Design the piece that holds a robot's first shoulder module on its back plate. One design should serve left and right.

Datum is the centre of the module's output face, z outward, y toward the back plate. The module is 80 mm across and 78 long, goes in from behind, and seats at z = −8 round a 62 mm spigot, with eight M3 threads on a 72 mm circle, the first 22.5° from x. The turning hub begins at z = −1. The plate's front face is at y = 74. It is 10 mm thick and has, at z = −64.5, two M6 clearance holes at x = ±8 and two 6 mm dowel holes at x = ±21. The chest cover has a 90 mm hole round the module.

An arm held out sideways puts 75 N m on the joint with the plate, about y. Held forward, it puts 68 N m there, about z. 200 a year.

Held sideways, the arm tries to turn the mount on the plate, and two screws 16 mm apart would have to resist by friction. The dowels, 42 mm apart, do it instead: 75 / 0.042 = 1,790 N each, or 30 MPa on 10 mm of hole. Held forward, the arm pulls on the screws. Measured from the leg's edge they have levers of 36 and 20 mm, so the further one carries 68 × 36 / (36² + 20²) = 1.4 kN. M6 threads 14 mm deep take that.

The leg is 56 mm wide and 25 thick. It grows out of a tube 88 mm outside, which passes the cover's hole, and 83 inside. The module touches only the 6 mm lip in front, which ends 1 mm short of the hub. A shallow groove runs round the tube.

Tube and leg are milled from one 6061 block, from both ends. The piece is symmetrical, so it fits either side.

The part in build123d (millimetres):

```python
"""Shoulder mount."""

import math
from collections import namedtuple
from functools import cache
from build123d import *

SHOULDER_Z = 1443
PITCH = {2: 0.4, 2.5: 0.45, 3: 0.5, 4: 0.7, 5: 0.8, 6: 1, 8: 1.25}
CLEARANCE = {2: 2.4, 2.5: 2.9, 3: 3.4, 4: 4.5, 5: 5.5, 6: 6.6, 8: 9}
COUNTERBORE = {2: 4.4, 2.5: 5.2, 3: 6.2, 4: 7.6, 5: 9.5, 6: 11, 8: 14}
ADD = Mode.ADD
CUT = Mode.SUBTRACT
X, Y, Z = Vector(1, 0, 0), Vector(0, 1, 0), Vector(0, 0, 1)
WAYS = {"X": X, "Y": Y, "Z": Z}


def across(axis, at):
    """The sketch plane square to an axis; its coordinates are the other two, in the order x, y, z."""
    return {"X": Plane.YZ.offset(at), "Y": Plane.XZ.offset(-at), "Z": Plane.XY.offset(at)}[axis]


def polar(r, angle, centre=(0, 0)):
    return centre[0] + r * math.cos(math.radians(angle)), centre[1] + r * math.sin(math.radians(angle))


def ring(d, count, first=0, centre=(0, 0)):
    return [polar(d / 2, first + 360 * k / count, centre) for k in range(count)]


def rectangle(u0, u1, v0, v1, r=0):
    return [(u0, v0, r), (u1, v0, r), (u1, v1, r), (u0, v1, r)]


def joined(corners):
    """The face inside corners given as (start, middle of the arc or None, end)."""
    edges = []
    for (a, middle, b), after in zip(corners, corners[1:] + corners[:1]):
        if (b - a).length > 1e-6:
            edges.append(Edge.make_three_point_arc(a, middle, b) if middle is not None else Edge.make_line(a, b))
        if (after[0] - b).length > 1e-6:
            edges.append(Edge.make_line(b, after[0]))
    return Face(Wire(edges))


def outline(points):
    """A face through corners (u, v) or (u, v, radius)."""
    corners = []
    for before, here, after in zip(points[-1:] + points[:-1], points, points[1:] + points[:1]):
        p, r = Vector(*here[:2]), here[2] if len(here) > 2 else 0
        a, b = (Vector(*before[:2]) - p).normalized(), (Vector(*after[:2]) - p).normalized()
        half = math.radians(a.get_angle(b)) / 2
        run = r / math.tan(half) if r > 0 else -r
        corners.append((p + a * run, p + (a + b).normalized() * (r / math.sin(half) - r) if r > 0 else None, p + b * run))
    return joined(corners)


def wrapped(*circles):
    """The face inside a band laid anticlockwise round circles (u, v, radius); a negative radius is a hollow."""
    normals = []
    for (u0, v0, r0), (u1, v1, r1) in zip(circles, circles[1:] + circles[:1]):
        normals.append(math.degrees(math.atan2(v1 - v0, u1 - u0) - math.acos((r0 - r1) / math.hypot(u1 - u0, v1 - v0))))
    corners = []
    for (u, v, r), a, b in zip(circles, normals[-1:] + normals[:-1], normals):
        sweep = (b - a) % 360 if r > 0 else -((a - b) % 360)
        corners.append(tuple(Vector(*polar(r, a + sweep * t, (u, v))) for t in (0, 0.5, 1)))
    return joined(corners)


def prism(axis, start, end, shape, mode=ADD):
    """Sketches a shape square to an axis and extrudes it from start to end."""
    with BuildSketch(across(axis, start)) as sketch:
        add(outline(shape) if isinstance(shape, list) else shape)
    extrude(sketch.sketch, amount=end - start, dir=WAYS[axis], mode=mode)


def rods(axis, start, end, d, centres=((0, 0),), mode=ADD):
    with BuildSketch(across(axis, start)) as sketch:
        with Locations(*centres):
            Circle(d / 2)
    extrude(sketch.sketch, amount=end - start, dir=WAYS[axis], mode=mode)


def turned(profile, mode=ADD, at=Location()):
    """Revolves a half section of corners (radius, z) about the z axis of at."""
    with BuildSketch(Plane(at * Plane.XZ.location)) as sketch:
        add(outline(profile))
    revolve(sketch.sketch, Axis.Z.located(at), mode=mode)


def collar(bore, d, z0, z1, edge=0, mode=ADD):
    turned(rectangle(bore / 2, d / 2, z0, z1, edge), mode)


def spots(face, at, points):
    """Places for holes and screws on a face that looks along "+X", "-Z" and so on; each has its z out of the face."""
    out = WAYS[face[1]] * (1 if face[0] == "+" else -1)
    return [Plane(across(face[1], at).from_local_coords(p[:2]), z_dir=out).location for p in points]


def carried(at, places):
    return [at * p for p in places]


def hole(places, profile):
    tool = Solid.revolve(Plane.XZ * outline([(0, profile[0][1]), *profile, (0, profile[-1][1])]), 360, Axis.Z)
    add([p * tool for p in places], mode=CUT)


def counterbore(places, m, seat, depth, d=None):
    d = d or COUNTERBORE[m]
    hole(places, [(d / 2, 0), (d / 2, -seat), (CLEARANCE[m] / 2, -seat), (CLEARANCE[m] / 2, -depth)])


def tap(places, m, depth):
    """A blind thread, with its core hole two pitches deeper."""
    core = round(m - PITCH[m], 1) / 2
    hole(places, [(m / 2, 0), (m / 2, -depth), (core, -depth), (core, -depth - 2 * PITCH[m])])


Size = namedtuple("Size", "d length flange bolts screw spigot race stator rotor tie torque rated peak speed")  # torque: the motor's at 10 A; rated, peak: what the reducer bears
LARGE = Size(80, 78, 54, 46, 4, 62, 50, 60, 33, 40, 0.62, 26, 61, 180)
LIP_FRONT, LIP_BACK, LIP_SEAT = -2, -8, 3.2  # the lip that a module is screwed to, and the depth of its counterbores


def lip_holes(s, z=LIP_FRONT):
    return spots("+Z", z, ring(s.d - 8, 8, 22.5))


WALL_ROOM = 3
SHELL = 8
J1_FACE = 165


def module_lip(s, at=Location()):
    """The seat for a module: its spigot's bore and eight counterbored holes."""
    turned([(0, LIP_FRONT), (s.spigot / 2, LIP_FRONT), (s.spigot / 2, LIP_BACK + 0.5), (s.spigot / 2 + 0.5, LIP_BACK), (0, LIP_BACK)], CUT, at)
    counterbore(carried(at, lip_holes(s)), 3, LIP_SEAT, LIP_FRONT - LIP_BACK)


BACK_Y = 74
BACK_T = 10
MOUNT_X, MOUNT_LEG, MOUNT_HALF = 88, 25, 28
MOUNT_BOLTS, MOUNT_DOWELS = ([(MOUNT_X + MOUNT_LEG / 2, SHOULDER_Z + side * z) for side in (-1, 1)] for z in (8, 21))
MOUNT_GROOVE = (-9, 2, 0.8)  # the ring round the shoulder: its inner edge, width and depth
MOUNT_DOWEL_D = 6  # the dowels take the moment of an arm that is held out sideways


def mount_holes(points):
    return spots("+Y", BACK_Y, [(z - SHOULDER_Z, x - J1_FACE) for x, z in points])


@cache
def make_shoulder_mount(grooved=True):
    inner, (edge, width, depth) = MOUNT_X - J1_FACE, MOUNT_GROOVE
    with BuildPart() as mount:  # in the frame of the J1 module, with its leg toward +y
        rods("Z", LIP_FRONT, inner, LARGE.d + SHELL)
        prism("Z", inner, inner + MOUNT_LEG, wrapped((0, 0, (LARGE.d + SHELL) / 2), (MOUNT_HALF, BACK_Y, 0), (-MOUNT_HALF, BACK_Y, 0)))
        rods("Z", LIP_BACK, inner, LARGE.d + WALL_ROOM, mode=CUT)
        module_lip(LARGE)
        if grooved:
            collar(LARGE.d + SHELL - 2 * depth, LARGE.d + SHELL + 2, edge, edge + width, mode=CUT)
        tap(mount_holes(MOUNT_BOLTS), 6, 14)
        seat, pilot = (MOUNT_DOWEL_D - 0.02) / 2, (MOUNT_DOWEL_D - 0.2) / 2
        hole(mount_holes(MOUNT_DOWELS), [(seat, 0), (seat, -BACK_T), (pilot, -BACK_T), (pilot, -BACK_T - 3)])
    return mount.part


result = make_shoulder_mount()
```
